- A hollow stub axle in one cheek of a robot's wrist fork. The wrist body turns on it, and a drive shaft passes through it.
- Datum: the fork's middle plane; distances run outward.
- Wrist body: ball bearing 50 x 72 x 12 mm, from 33 to 45 mm, pressed on the journal.
- Drive shaft: double-row ball bearing 15 x 35 x 16 mm, from 50 to 66 mm, inside the journal and held there. A 30 mm bevel hub must pass further in.
- Fork cheek, aluminium: 50 mm bore from 47 to 60 mm, then an 85 mm recess to 66 mm. A gear runs just outside, so nothing wide may stand out.
- The journal goes in last, from outside, and must come out again.
- Load: up to 13 kN across it, in an emergency stop.
- 1,000 a year.

Everything here is nested: a bearing outside, another inside, and a shaft through the middle. One turned sleeve does it, and turning keeps both seats true to each other.

The outside is 50 mm all the way from 33 to 60 mm, so the same diameter takes the wrist's bearing and fits the fork's bore. Inside, a 31 mm bore lets the bevel hub by. From 50 mm it opens to 35 mm for the drive shaft's bearing, and the step is that bearing's stop.

The load acts about 8 mm from the cheek, so shear counts most: 13,000 N on the 1,209 mm² of the 50/31 mm ring is 11 MPa. 42CrMo4 gives hard-wearing seats.

An 84 mm flange, 6 mm thick, fills the recess and ends level with its mouth. Four M5 screws on a 68 mm circle hold it to the fork. Two M4 threads take wide-headed screws that keep the inner bearing in.

Two M6 threads right through the flange, on the 68 mm circle in line with the M4 threads, take jack screws that push against the fork. Without them the journal can't be drawn out again: it sits tight in the wrist's bearing, its flange lies flush in the recess, and the drive shaft's 52 mm gear covers both M4 threads. The gear that meshes with that one overlaps the flange, and comes off first.

CAD program (FreeCAD, mm):

```python
"""Wrist journal."""

import math
import FreeCAD as App
import Part
from FreeCAD import Vector


def ring(r, count, start=0):
    angles = [math.radians(start + 360 * k / count) for k in range(count)]
    return [(r * math.cos(a), r * math.sin(a)) for a in angles]


PITCH = {3: 0.5, 4: 0.7, 5: 0.8, 6: 1, 8: 1.25, 10: 1.5, 12: 1.75, 16: 2, 20: 2.5}
TAP_DRILL = {3: 2.5, 4: 3.3, 5: 4.2, 6: 5, 8: 6.8, 10: 8.5, 12: 10.2, 16: 14, 20: 17.5}
CLEAR = {3: 3.4, 4: 4.5, 5: 5.5, 6: 6.6, 8: 9, 10: 11, 12: 13.5, 16: 17.5, 20: 22}
FIT_K5 = 0.01
FIT_N7 = -0.02
LEAD_IN = 0.5
TRAIN_FLOOR = -66
JOURNAL_SCREWS = ring(34, 4, 45)
JOURNAL_JACKS = ring(34, 2)  # threads to push it out of the wrist's bearing
KEEPERS = [(-22, 0), (22, 0)]


def spun(profile):
    """An outline of (radius, z), turned about z."""
    points = [Vector(r, 0, z) for r, z in profile]
    face = Part.Face(Part.makePolygon(points + points[:1]))
    return face.revolve(Vector(0, 0, 0), Vector(0, 0, 1), 360)


def make_wrist_journal():
    bottom, step, flange, top = 33, 50, 60, -TRAIN_FLOOR
    seat = (50 + FIT_K5) / 2
    rim = 84 / 2
    bore = 31 / 2
    socket = (35 + FIT_N7) / 2

    outside = [
        (seat - LEAD_IN, bottom), (seat, bottom + LEAD_IN), (seat, flange),
        (rim - LEAD_IN, flange), (rim, flange + LEAD_IN),
        (rim, top - LEAD_IN), (rim - LEAD_IN, top),
    ]
    inside = [
        (bore + LEAD_IN, bottom), (bore, bottom + LEAD_IN),
        (bore, step - LEAD_IN), (bore + LEAD_IN, step),
        (socket, step), (socket, top - LEAD_IN), (socket + LEAD_IN, top),
    ]
    journal = spun(outside + inside[::-1])

    # screws and jacks go through the flange
    holes = [Part.makeCylinder(CLEAR[5] / 2, top - flange + 2, Vector(x, y, flange - 1)) for x, y in JOURNAL_SCREWS]
    holes += [Part.makeCylinder(6 / 2, top - flange + 2, Vector(x, y, flange - 1)) for x, y in JOURNAL_JACKS]

    # taps need room below their work
    depth = 10
    drill_depth = depth + 3 * PITCH[4]
    drill = TAP_DRILL[4] / 2
    keeper = spun([
        (0, top), (4 / 2, top), (4 / 2, top - depth), (drill, top - depth),
        (drill, top - drill_depth), (0, top - drill_depth - 0.3 * TAP_DRILL[4]),
    ])
    holes += [keeper.translated(Vector(x, y, 0)) for x, y in KEEPERS]

    return journal.cut(holes)


result = make_wrist_journal()
Part.show(result)
```
